The wrist of a small robot arm is a milled block, open from top to bottom, with cables and plugs lying on its top. Both faces need a cover, and they mate alike. Datum: the wrist's pitch axis, x toward the tool, in mm.

- Block: x = −57 to 75, 60 wide and 60 high. M3 threads at 24 above the axis: two in the front end, 24 to either side, and one in the middle of the rear end.
- Cables stand up to 42 from the axis.
- Round hubs, up to 45 across, enter on the pitch axis from both sides. A 6 mm pin stands out of one side at x = 30. The tool flange, 40 across, turns in front.
- The wrist pitches 120 degrees either way in a slot 74 wide, whose rear wall is 71.6 behind the axis at its nearest. Beyond 14 above or below the axis this wall slopes away, 31 degrees off the vertical. On the pin's side two lugs, which stop the pin, stand into the slot, to 35.2 from its middle.
- Users knock it. 800 a year.

Because both faces mate alike, one shape serves twice and 800 pieces a year share a single mould. It is injection moulded in ABS, which stands knocks, with a 2.5 mm wall.

The cap is a half shell that meets its twin at the height of the axis. It is 68 mm wide, so 3 mm are free on each side of the slot, and 1.2 mm at the stop lugs. Its roof rises to 51 mm and clears the cables. The rear corners are rounded with 12 mm and stay within 69 mm of the pitch axis, so they pass the slot's rear wall. The front corners reach 89 mm from the axis and swing to 77 mm behind it at 120 degrees, but 45 mm up, where the wall has sloped away; the cap clears it by about 9 mm.

Half-round notches in the rim clear the hubs, the pin and the flange by at least 1 mm. The hub and pin notches are on both sides, so the cap fits above or below. Their flanks lean by 3 degrees, where the halves of the mould shut. Three screw holes are drilled afterwards, and the top has a sunken field for a label.

The part in FreeCAD (millimetres):

```python
"""Wrist cap."""

import math

import FreeCAD as App
import Part
from FreeCAD import Vector

FOREARM = 250
WRIST = 85
DRAFT = 1
CLEAR = {2.5: 2.9, 3: 3.4, 4: 4.5, 5: 5.5, 6: 6.6, 8: 9}
COVER_WALL = 2.5
NOTCH_LEAN = 3  # the flanks of a notch in a moulding's rim, on which the halves of the mould shut
FORE_HALF = 85
J5_STOP_R = 30
FORK_OUT = 48
CAP_HALF, CAP_SIDE, CAP_FIELD = 34, [(78, 44), (-15, 51), (-50, 45), (-60, 33)], (-11, 68, -24, 24)
HOUSING_X = (-56.9, 74.9)
FLANGE_D = 40
G11_OUT_D = 45
AHEAD, BACK = Vector(1, 0, 0), Vector(-1, 0, 0)


def polar(r, angle, centre=Vector(0, 0, 0)):
    """A point in the side view, at y = 0."""
    return centre + Vector(r * math.cos(math.radians(angle)), 0, r * math.sin(math.radians(angle)))


def lean(height, angle=DRAFT):
    return height * math.tan(math.radians(angle))


def corner(points, i):
    """The unit vectors from a corner to its neighbours."""
    before = points[i - 1] - points[i]
    after = points[(i + 1) % len(points)] - points[i]
    return before.normalize(), after.normalize()


def inward(points, i, distance):
    """The point inside a convex corner that lies that far from both its sides."""
    a, b = corner(points, i)
    return points[i] + (a + b) * (distance / a.cross(b).Length)


def outline(points, radii):
    """A closed convex wire with a radius for each corner."""
    arcs = []
    for i, (p, r) in enumerate(zip(points, radii)):
        if r:
            a, b = corner(points, i)
            centre = inward(points, i, r)
            reach = (centre - p).dot(a)
            middle = centre + (p - centre).normalize() * r
            arcs.append((p + a * reach, middle, p + b * reach))
        else:
            arcs.append((p, p, p))
    edges = []
    for i, (start, middle, end) in enumerate(arcs):
        if radii[i]:
            edges.append(Part.Arc(start, middle, end).toShape())
        edges.append(Part.LineSegment(end, arcs[(i + 1) % len(arcs)][0]).toShape())
    return Part.Wire(edges)


def panel(x0, x1, y0, y1, radius, z=0):
    return outline([Vector(x0, y0, z), Vector(x1, y0, z), Vector(x1, y1, z), Vector(x0, y1, z)], [radius] * 4)


def arch(r):
    """A half-round notch in a rim that lies along X; it runs out in leaning flanks."""
    right, left = polar(r, NOTCH_LEAN), polar(r, 180 - NOTCH_LEAN)
    arc = Part.Arc(right, Vector(0, 0, r), left).toShape()
    flanks = Part.makePolygon([left, polar(4, 270 - NOTCH_LEAN, left), polar(4, 270 + NOTCH_LEAN, right), right])
    return Part.Face(Part.Wire([arc] + flanks.Edges))


def across(face, y0, y1):
    """Extrudes a side view from y0 to y1."""
    return face.translated(Vector(0, y0, 0)).extrude(Vector(0, y1 - y0, 0))


CAP_SCREW = 24


def cap_skin(inset=0):
    front, rear = CAP_SIDE[0], CAP_SIDE[-1]
    points = [(front[0] + lean(10), -10), (front[0] - lean(front[1]), front[1]), *CAP_SIDE[1:-1],
              (rear[0] + lean(rear[1]), rear[1]), (rear[0] - lean(10), -10)]
    points = [Vector(x, 0, z) for x, z in points]
    if inset:
        points = [inward(points, i, inset) for i in range(len(points))]
    r = 12 - inset
    view = Part.Face(outline(points, [0, 0, r, r, r, 0]))
    half = CAP_HALF - inset
    section = Part.Face(Part.makePolygon([
        Vector(-FOREARM, -half, 0), Vector(-FOREARM, half, 0),
        Vector(-FOREARM, half - lean(60), 60), Vector(-FOREARM, lean(60) - half, 60),
        Vector(-FOREARM, -half, 0)]))
    skin = across(view, -FORE_HALF, FORE_HALF).common(section.extrude(Vector(2 * FOREARM, 0, 0))).Solids[0]
    edges = [e for e in skin.Edges
             if e.CenterOfMass.z > 1 and (abs(e.CenterOfMass.y) > 1 or e.CenterOfMass.x > 0)]
    skin = skin.makeFillet(4 - inset, edges)
    if not inset:  # the sunken field for a label
        (x0, z0), (x1, z1) = CAP_SIDE[:2]
        left, right, low, high = CAP_FIELD
        grow = lean(1, 10)
        field = Part.makeLoft([panel(left, right, low, high, 2),
                               panel(left - grow, right + grow, low - grow, high + grow, 2 + grow, 1)], True, True)
        field.Placement = App.Placement(
            Vector(0, 0, z1 - x1 * (z0 - z1) / (x0 - x1) - 0.5),
            App.Rotation(Vector(0, 1, 0), math.degrees(math.atan2(z1 - z0, x0 - x1))))
        skin = skin.cut(field)
    return skin


def cap_openings():
    # the slot for the stop, which runs into the large notch
    centre = Vector(J5_STOP_R, 0, 0)
    right, top = polar(4, NOTCH_LEAN, centre), Vector(J5_STOP_R, 0, 4)
    foot = polar(4, 270 + NOTCH_LEAN, right)
    arc = Part.Arc(right, polar(4, 45, centre), top).toShape()
    sides = Part.makePolygon([top, Vector(0, 0, 4), Vector(0, 0, foot.z), foot, right])
    slot = Part.Face(Part.Wire([arc] + sides.Edges))

    flange = arch(FLANGE_D / 2 + 1).rotated(Vector(0, 0, 0), Vector(0, 0, 1), 90)
    x0 = HOUSING_X[1] - 2
    return [across(arch(G11_OUT_D / 2 + 1), -FORK_OUT, FORK_OUT),
            across(slot, -FORK_OUT, FORK_OUT),
            flange.translated(Vector(x0, 0, 0)).extrude(Vector(WRIST - x0, 0, 0))]


def drilled(point, outward, d, depth):
    """A through hole's tool, which overruns the wall by 0.3 at both ends."""
    return Part.makeCylinder(d / 2, depth + 0.6, point + outward * 0.3, outward * -1)


CAP_HOLES = [drilled(Vector(CAP_SIDE[0][0], -CAP_SCREW, CAP_SCREW), AHEAD, CLEAR[3], 3),
             drilled(Vector(CAP_SIDE[0][0], CAP_SCREW, CAP_SCREW), AHEAD, CLEAR[3], 3),
             drilled(Vector(CAP_SIDE[-1][0], 0, CAP_SCREW), BACK, CLEAR[3], 3)]

cap = cap_skin()
for tool in [cap_skin(COVER_WALL)] + cap_openings() + CAP_HOLES:
    cap = cap.cut(tool)

result = cap.removeSplitter()
Part.show(result)
```
